- Carries load from a piston pin to a connecting rod's eye in a two-stroke engine, as one of 15 in a caged bearing.
- Measured from the bearing's axis, the pin's surface is at a radius of 9 mm and the eye's at 11 mm. Both are ground, at 58 to 64 HRC.
- Total diametral clearance in the bearing, with these raceways: 0.003 to 0.015 mm.
- Its pocket is centred at a radius of 10 mm, and is 2.1 mm wide there along the last 3.9 mm at both ends and wider in the middle. The end walls are 8 mm to each side of mid-width, with 0.2 mm corner radii.
- Retaining lips, 4.7 mm to each side of mid-width, leave gaps of 1.88 mm at a radius of 10.65 mm and 1.85 mm at 9.35 mm. They must hold it when pin and eye are absent.
- The bearing's peak load is 8 kN, which puts about 2.67 kN on the worst-placed roller.
- It rolls to and fro up to 9,000 times a minute in oil mist.
- 450,000 are needed a year.

With 2 mm between the raceways, the diameter is nearly settled: 1.998 mm leaves 0.004 mm of clearance. Rollers for one bearing are sorted to within 0.002 mm below that, so they share the load and the clearance stays within 0.008 mm.

A length of 15.8 mm leaves 0.2 mm in the pocket, and the 0.4 mm corners clear the pocket's own. Between the corners 15 mm remains to carry 2.67 kN, or 178 N/mm. That calls for 100Cr6, hardened through and ground.

A straight side would concentrate pressure at its ends, so it falls away in an arc over the last 2 mm, by 0.01 mm if carried to the end face. Otherwise the roller is a plain cylinder with flat ends. It can be cropped from wire, rounded in the die and ground centreless, which suits 450,000 a year.

The model, in FreeCAD:

```python
"""Needle roller, centred on the origin, with its own axis along Z. The bearing's axis runs parallel, 10 mm away."""

import math

import FreeCAD as App
import Part
from FreeCAD import Vector

PIN_D, EYE_D = 18, 22
RADIAL_PLAY = 0.004  # the least, with pin and eye at their nominal sizes
ROLLER_D = (EYE_D - PIN_D - RADIAL_PLAY) / 2
ROLLER_L, ROLLER_CORNER = 15.8, 0.4
END_RELIEF, END_RELIEF_L = 0.01, 2  # the side falls away in an arc to each end, which unloads the corners

radius, end = ROLLER_D / 2, ROLLER_L / 2

# the relief arc, and the corner arc that touches it and the end face
relief_r = (END_RELIEF**2 + END_RELIEF_L**2) / (2 * END_RELIEF)
relief_x, relief_z = radius - relief_r, end - END_RELIEF_L
angle = math.asin((END_RELIEF_L - ROLLER_CORNER) / (relief_r - ROLLER_CORNER))
corner_x = relief_x + (relief_r - ROLLER_CORNER) * math.cos(angle)
corner_z = end - ROLLER_CORNER


def arc_point(x, z, r, a):
    return Vector(x + r * math.cos(a), 0, z + r * math.sin(a))


relief_start = Vector(radius, 0, relief_z)
relief_mid = arc_point(relief_x, relief_z, relief_r, angle / 2)
corner_start = arc_point(relief_x, relief_z, relief_r, angle)
corner_mid = arc_point(corner_x, corner_z, ROLLER_CORNER, (angle + math.pi / 2) / 2)
corner_end = Vector(corner_x, 0, end)

profile = Part.Wire([
    Part.makeLine(Vector(0, 0, 0), Vector(radius, 0, 0)),
    Part.makeLine(Vector(radius, 0, 0), relief_start),
    Part.Arc(relief_start, relief_mid, corner_start).toShape(),
    Part.Arc(corner_start, corner_mid, corner_end).toShape(),
    Part.makeLine(corner_end, Vector(0, 0, end)),
    Part.makeLine(Vector(0, 0, end), Vector(0, 0, 0)),
])
half = Part.Face(profile).revolve(Vector(0, 0, 0), Vector(0, 0, 1), 360)
roller = half.fuse(half.mirror(Vector(0, 0, 0), Vector(0, 0, 1)))

result = roller
Part.show(result)
```
